A sensor tower stands on a vehicle's deck, and each of its two rear posts needs bracing where it meets the tower's floor. The post is a welded steel tube 60 mm square; the floor is 3 mm steel plate. From the foot of the post's front face, an M10 bolt head stands 20 mm forward and 40 mm inboard of the post's middle, and a socket must reach it. Hard braking pushes each post forward with 170 N at a height of 700 mm. 400 are needed a year.

A 3 mm floor would flex under the post's foot like a hinge. A triangular plate in the post's middle plane carries the moment forward, past the bolt that holds the floor down.

The moment is 170 N × 0.7 m = 119 Nm. The plate is 3 mm S235, like the floor, and reaches 140 mm up the post and 90 mm along the floor. Its 80 mm foot has a section modulus of 3 × 80² / 6 = 3,200 mm³, which gives 37 MPa.

The inner corner is cut off by 10 mm to clear the seam between post and floor. The two tips are 8 mm blunt, so that the weld doesn't burn away a sharp point. In the middle plane the plate stays well clear of the socket. It is laser-cut and needs no bend.

CAD program (FreeCAD, mm):

```python
"""Gusset, drawn flat: the post's front face is at x = 0, the floor's top at y = 0; y runs up the post and -x points forward."""

import FreeCAD as App
import Part
from FreeCAD import Vector

GUSSET = (90, 140, 3)

points = [(0, 10), (0, GUSSET[1]), (-8, GUSSET[1]), (-GUSSET[0], 8), (-GUSSET[0], 0), (-10, 0)]
outline = Part.makePolygon([Vector(x, y, 0) for x, y in points + points[:1]])
gusset = Part.Face(outline).extrude(Vector(0, 0, GUSSET[2]))

result = gusset
Part.show(result)
```
